A wheel is held on its 12 mm axle by an end screw, and this part passes the screw's clamping force to the wheel's hub. The hub ends in a flat boss 23 mm in diameter; the axle stops 1 mm behind the boss's face and has an M5 thread 11 mm deep. The wheel's rim stands 27 mm beyond the boss, and nothing, the screw's head included, may stick out past it. The screw's head is 9.5 mm across and pulls with about 4.5 kN. The wheel works outdoors, and forty of these parts are needed a year.

The clamp must survive vibration, and a short screw loses its tension as soon as the faces settle a little. I therefore make the cap a 20 mm long sleeve. An M5 × 30 screw then has 21 mm of free length to stretch and still takes 9 mm of thread. Its head ends about 23 mm from the boss, inside the rim.

The sleeve is 11 mm outside, just wider than the screw's head, with a 5.5 mm bore. That section carries 4500 / 71 = 63 MPa, which 6061-T6 bears easily. At the foot a collar, 17 mm across and 3 mm thick, spreads the force over the boss. Everything is round about one axis, so it is turned from bar in one clamping and polished.

The part in CadQuery (millimetres):

```python
"""Wheel cap."""

import cadquery as cq

CLEAR = {2: 2.4, 2.5: 2.9, 3: 3.4, 4: 4.5, 5: 5.5, 6: 6.6}
CAP_D = 11
CAP_L = 20
COLLAR_D = 17


def turned(outline):
    """Revolve the half section (radius, z) of a round piece."""
    return cq.Workplane("XZ").polyline(outline).close().revolve(360, (0, 0, 0), (0, 1, 0))


CAP_OUTLINE = [(CLEAR[5] / 2, 0), (COLLAR_D / 2, 0), (COLLAR_D / 2, 3), (CAP_D / 2, 3), (CAP_D / 2, CAP_L - 0.5), (CAP_D / 2 - 0.5, CAP_L), (CLEAR[5] / 2, CAP_L)]

result = turned(CAP_OUTLINE)
```
